The back pad of a weight bench is a block of foam on a plywood board, and it needs a skin. Lengths run from the pad's lower end.

- Block: 796 mm long and 298 wide, narrowing over the last 280 mm to 207 at the head end. It is 42 mm thick at the lower end, rises to 58 at about 105 mm and stays level from there. Its upper edges are rounded, and its upright corners have a radius of 39 mm.
- The lowest 12 mm of the block is the board, which can be stapled into from below.
- Bolts enter the board from below, at 64 and 564 mm, 56 mm either side of the middle; the skin must stay clear of them.
- A shallow plastic tray later covers the underside and the lowest 15 mm of the sides.
- Bare, sweaty backs slide on it; it is wiped clean and must not soak through.
- 3,000 a year.

Sweat and wiping rule out plain cloth, so the cover is vinyl-coated cloth, 1 mm thick: the coating keeps moisture out of the foam, and the cloth takes the tension.

It follows the block closely over the top and down all sides, then turns under the board in a hem about 24 mm wide. That is enough for a row of staples set in from the edge. The middle of the underside stays open, which saves material and keeps the skin well away from the bolts. The raw edge ends up beneath the tray.

A flat sheet does not like to follow a change of slope. The cross seam therefore lies at 105 mm, where the top stops rising, and shows as a shallow groove from side to side. The rounded upper edges let the cloth stretch over without a sharp fold that would crack the coating.

The program draws the cover as one skin, but one flat sheet would not go round the corners: at each lower one it would have about 120 mm of cloth for an arc of 61 mm at the underside of the board. Top and sides are therefore cut as separate panels and sewn together.

Every stitch pierces the coating, and the cross seam lies where sweaty backs do. Sewn only, it would let sweat reach the foam. An elastic waterproof seam tape 25 mm wide is therefore bonded hot over every seam from inside, before the cover goes over the block. The seam allowances are 8 mm wide and pressed open, so the tape reaches 4.5 mm past their raw edges on either side. There its glue must soak through the cloth to the coating, or sweat would creep along the cloth beneath the tape.

The part in FreeCAD (millimetres):

```python
"""Back cover. BACK is the pad's outline with the tray on: the cloth's outer face lies 1 mm inside it, the block 2 mm."""

import FreeCAD as App
import Part
from FreeCAD import Vector

CLOTH = 1
EDGE = 13
CREASE = 20
HEM = 25
STITCH = 1
BACK = dict(plan=((0, 151), (520, 151), (800, 105)), corner=41, top=((0, 46), (105, 62), (800, 62)))


def nearest_edge(shape, point):
    """The edge whose middle is closest to the point."""
    return min(shape.Edges, key=lambda e: e.CenterOfMass.distanceToPoint(point))


def plan(pad, inset, z, height):
    """The pad's outline, so far in from its edges, as a block from z up."""
    points = [Vector(x, -y, z) for x, y in pad["plan"]] + [Vector(x, y, z) for x, y in pad["plan"][::-1]]
    outline = Part.Face(Part.makePolygon(points + points[:1]))
    block = outline.makeOffset2D(-inset, join=2).extrude(Vector(0, 0, height))  # join 2: sharp corners
    uprights = [e for e in block.Edges if e.BoundBox.ZLength > height / 2]
    return block.makeFillet(pad["corner"] - inset, uprights)


def cushion(pad, inset):
    """The pad's body, so far inside that outline."""
    top = pad["top"]
    crease_x, crease_z = top[1]
    end_x, end_z = top[-1]
    points = [Vector(x, -200, z) for x, z in [(0, inset), (end_x, inset)] + [(x, z - inset) for x, z in top[::-1]]]
    side = Part.Face(Part.makePolygon(points + points[:1])).extrude(Vector(0, 400, 0))
    side = side.makeFillet(CREASE - inset, [nearest_edge(side, Vector(crease_x, 0, crease_z))])

    body = plan(pad, inset, -50, 150).common(side).removeSplitter()
    body = body.makeFillet(EDGE - inset, [nearest_edge(body, Vector(end_x, 0, end_z))])  # runs on all round the top

    # the seam along the crease; the waterproof tape inside every seam isn't drawn
    seam = Part.makeCylinder(STITCH + inset, 500, Vector(crease_x, -250, crease_z), Vector(0, 1, 0))
    return body.cut(seam)


pad = BACK

result = (
    cushion(pad, CLOTH)
    .cut(cushion(pad, 2 * CLOTH))
    .cut(plan(pad, HEM, 0, 3 * CLOTH))  # open inside the hem, which is stapled to the board
    .removeSplitter()
)
Part.show(result)
```
